Cover for a motor's terminal box, 3,000 a year, taken off by customers to reach the terminals. Datum: the box's centre, at the underside of its floor; plus x is the low side.

The box's rim slopes 20° and is 31.8 mm high at the centre. Its opening is 86.4 mm square at 4 mm height and widens by 1° a side, except for a rounded mass of 7.5 mm radius about each screw. M4 threads are at (43, -43) and (-43, 43); there are no others. Between the rims lies soft foam, 2 mm thick, which must be held at 1.25 all round.

Terminals inside reach 35 mm at x = 29, with lugs and stiff wires round them. The top may be at 70 mm, the sides within 110. Spray, dust and the odd dropped tool are to be expected. The lid must be earthed to the box through its screws.

The top is flat at 59.5 mm and the joint slopes, so the lid is a wedge, deepest over the terminals. Taking it off bares them from the side, and closed it leaves over 20 mm above the studs for wires.

Its thin shape suits pressure die casting in A380, parted along the sloping rim. The top is 3 mm thick, the sides 4.5 to 4.8, and the rim is 95 mm across and 5 high for stiffness.

A lip 4 mm deep crosses the foam's gap and reaches 2.7 mm into the box, with about 0.4 mm of play on each side and a chamfered edge. It guides the lid on. The screws have only 0.25 mm of play a side in their 4.5 mm holes, so they stop the lid before the lip does, and take what thrust down the slope friction leaves.

Round each screw a foot, 7 mm across, stands on the box's rim. It takes the screw's pull and sets the foam's gap at 1.25 mm however hard someone tightens; without it the lid would tip towards its screwed corners. Raised seats above give toothed washers a flat place to bite through the paint, which earths the lid.

The model, in build123d:

```python
"""Lid."""

from math import cos, radians, sin, tan
from build123d import *

LID_GASKET_GAP = 1.25
BOX_W = 92.6
BOX_R = 4
SEAT_Z, SLOPE = 31.8, 20
BOX_WALL = 3.1
LID_W, LID_RIM, LID_BODY_W, LID_TOP, LID_EDGE, LID_DRAFT = 95, 5, 91.5, 59.5, 2.5, 1
LID_SCREW_AT, LID_SCALLOP, LID_BOSS_D, LID_BOSS_H, LID_HOLE = 43, 6.5, 8.6, 1.7, 4.5
LID_WALL = 3
LID_LIP_H = 4
LID_LIP_PLAY = 0.3
LID_LIP_LEAD = 0.6
LID_FOOT_D = 7
LID_SCREWS = [(LID_SCREW_AT, -LID_SCREW_AT), (-LID_SCREW_AT, LID_SCREW_AT)]
DOWN = (Align.CENTER, Align.CENTER, Align.MAX)


def lean(height, angle):
    return height * tan(radians(angle))


def seat_height(x):
    return SEAT_Z - lean(x, SLOPE)


def seat_plane(lift=0.0):
    """The sloping joint of box and lid, raised by lift."""
    return Plane((0, 0, SEAT_Z + lift), x_dir=(cos(radians(SLOPE)), 0, -sin(radians(SLOPE))), z_dir=(sin(radians(SLOPE)), 0, cos(radians(SLOPE))))


STRETCH = 1 / cos(radians(SLOPE))
LID_LIFT = LID_GASKET_GAP * STRETCH
BOX_ROOM_W = BOX_W - 2 * BOX_WALL


def scalloped(width, corner, scallop, blend, stretch=1.0):
    """A rounded square that gives way to the lid's two screws."""
    with BuildSketch() as outline:
        RectangleRounded(width * stretch, width, corner)
        with Locations(*[(x * stretch, y) for x, y in LID_SCREWS]):
            Circle(scallop, mode=Mode.SUBTRACT)
        fillet([v for v in outline.vertices() if v.X * v.Y < 0], blend)
    return outline.sketch


def lid_boss_top(x):
    return seat_height(x) + LID_LIFT + LID_RIM + LID_BOSS_H


def lid_body():
    """The wedge-shaped lid as cast."""
    low = seat_height(LID_W / 2) - LID_LIP_H
    lip_w = BOX_ROOM_W - 2 * LID_LIP_PLAY
    with BuildPart() as lid:
        with BuildSketch(Plane.XY.offset(low)):
            add(scalloped(LID_BODY_W, LID_EDGE + 1.5, LID_SCALLOP, LID_EDGE + 1))
        extrude(amount=LID_TOP - low, taper=LID_DRAFT)
        fillet(lid.edges().group_by(Axis.Z)[-1], LID_EDGE)
        split(bisect_by=seat_plane(LID_LIFT), keep=Keep.TOP)
        with BuildPart() as rim:
            for lift, width in ((LID_LIFT, LID_W), (LID_LIFT + LID_RIM, LID_W - 0.3)):
                with BuildSketch(seat_plane(lift)):
                    RectangleRounded(width * STRETCH, width, BOX_R)
            loft(ruled=True)
            fillet(rim.faces().sort_by(Axis(seat_plane().origin, seat_plane().z_dir))[-1].edges(), 1.2)
        with BuildPart():  # a seat for each screw
            for x, y in LID_SCREWS:
                with BuildSketch(Plane.XY.offset(lid_boss_top(x))), Locations((x, y)):
                    Circle(LID_BOSS_D / 2 - 0.3)
                extrude(amount=-LID_RIM, taper=-LID_DRAFT)
        with BuildPart():  # the feet, which bear the screws' pull and set the gasket's gap
            for x, y in LID_SCREWS:
                with BuildSketch(Plane.XY.offset(lid_boss_top(x) - LID_RIM)), Locations((x, y)):
                    Circle(LID_FOOT_D / 2)
                extrude(amount=-LID_RIM, taper=LID_DRAFT)
            split(bisect_by=seat_plane(), keep=Keep.TOP)
        with BuildPart() as lip:  # the lip that guides the lid onto the box
            with BuildSketch(Plane.XY.offset(low - 1)):
                add(scalloped(lip_w, 2, LID_SCALLOP + 1 + LID_LIP_PLAY, 2))
            extrude(amount=LID_TOP, taper=-LID_DRAFT)
            split(bisect_by=seat_plane(LID_LIFT), keep=Keep.BOTTOM)
            split(bisect_by=seat_plane(LID_LIFT - LID_LIP_H), keep=Keep.TOP)
            chamfer(lip.faces().filter_by(seat_plane()).sort_by(Axis.Z)[0].edges(), LID_LIP_LEAD)
        with BuildPart(mode=Mode.SUBTRACT) as room:
            with BuildSketch(Plane.XY.offset(low - 1)):
                add(scalloped(lip_w - 3, 3, LID_SCALLOP + LID_WALL, 3))
            extrude(amount=LID_TOP - LID_WALL - low + 1, taper=1.5)
            fillet(room.edges().group_by(Axis.Z)[-1], 1.2)
    return lid.part


with BuildPart() as lid:
    add(lid_body())
    with Locations(*[(x, y, lid_boss_top(x)) for x, y in LID_SCREWS]):
        Cylinder(LID_HOLE / 2, 2 * LID_RIM, align=DOWN, mode=Mode.SUBTRACT)

result = lid.part
```
